Design the nut that drives a milling table from its Tr24 x 4 lead screw, with up to 4 kN along the screw, at up to 42 rpm, for 300 machines a year. Taking the screw's axis as datum, the nut stands on a flat seat 18 below it, 88 across by 64 along, with two M8 threads 24 to either side of the axis, and the moving table passes 24 above. Backlash must be adjustable as the thread wears, and oil arrives from the front at axis height through a 4 mm tube, 12 to the right of the seat's middle.

Bronze runs well on a steel screw, and a block milled from bar needs no pattern. It measures 70 across, 50 along and 36 high, which leaves 6 mm under the table.

One way, the main body's 9 turns carry the load: 4,000 / (π x 22 x 2 x 9) = 3.2 MPa, low enough for slow wear. To take up backlash, a 2 mm slit is cut from the top right through to the seat. It leaves a loose 12 mm leaf at one end. The slit is cut after the thread, which therefore runs on from body to leaf, and the two stay together as a pair. Two M6 set screws through the leaf, at the height of the axis, push it away from the body, so the two parts of the thread bear on opposite flanks. Pushed the other way, the leaf's 3 turns take the load, at up to 9.6 MPa.

An 8 mm leaf that stays joined at its foot, 8 below the axis, is too stiff to follow the wear. Bronze that yields at about 150 MPa lets set screws 19 above the slit's floor move it only 2 x 150 x 19² / (3 x 110,000 x 8) = 0.04 mm before its foot bends for good, and it tilts, so that the top of its thread bears first. The loose leaf passes its load to the body only through the set screws, 20 to either side of the axis, and the bore leaves 12 of its 36 mm height to resist bending. Each half of the thread carries 2,000 N, on average 7 from the middle: at 8 mm that gives 2,000 x (20 - 7) / (12 x 8² / 6) = 203 MPa, beyond yield, and at 12 mm 90 MPa. Pushed at the height of the axis, the leaf moves squarely, the seat keeps it from turning, and its 3 turns all bear.

The M8 heads are sunk 10 mm, out of the table's way. The oil hole is 2.5 mm from the thread outwards and opens to 4 over the last 5, as a socket for the tube.

The model, in OpenSCAD:

```openscad
// Long nut.

$fn = 96;

CLEAR = 9;  // clearance hole, M8
COUNTERBORE = 14;
SCREW_D = 24;
NUT_LENGTH = 50;
OIL_TUBE = [2.5, 4];  // inner and outer diameter
LONG_NUT_OIL_Y = -12;  // from the nut's middle
OIL_TUBE_END = 30;
LONG_SCREW_Z = -86;
LONG_NUT_SEAT = -104;
LONG_NUT_SCREWS = [-24, 24];
NUT_LEAF = 12;  // loose; set screws push it off the body to take up backlash
NUT_SLIT = 2;
LONG_NUT_ADJUSTERS = [for (x = [-20, 20]) [x, 0]];

half = LONG_SCREW_Z - LONG_NUT_SEAT;
eps = 0.01;

module bore(diameter, start, end, places = [[0, 0]]) {
    for (p = places)
        translate([p[0], p[1], start])
            cylinder(d = diameter, h = end - start);
}

module counterbore(start, seat, end, places) {
    bore(CLEAR, start - eps, seat + eps, places);
    bore(COUNTERBORE, seat, end + eps, places);
}

// Tr24 x 4 along z, with a slit between two heights that leaves a leaf at the nut's end.
module split_thread(slit, adjusters) {
    leaf = NUT_LENGTH / 2 - NUT_LEAF;
    bore(SCREW_D, -NUT_LENGTH, NUT_LENGTH);
    translate([-NUT_LENGTH, slit[0], leaf - NUT_SLIT])
        cube([2 * NUT_LENGTH, slit[1] - slit[0] + eps, NUT_SLIT]);
    bore(6, leaf - eps, NUT_LENGTH, adjusters);
}

difference() {
    cube([70, NUT_LENGTH, 2 * half], center = true);

    rotate([90, 0, 180])
        split_thread([-half - eps, half], LONG_NUT_ADJUSTERS);  // right through, so that the leaf moves squarely

    counterbore(-half, half - 10, half, [for (x = LONG_NUT_SCREWS) [x, 0]]);

    // the oil tube lies between this step and its oiler
    translate([0, LONG_NUT_OIL_Y, 0])
        rotate([0, -90, 0]) {
            bore(OIL_TUBE[0], 0, OIL_TUBE_END + eps);
            bore(OIL_TUBE[1], OIL_TUBE_END, NUT_LENGTH);
        }
}
```
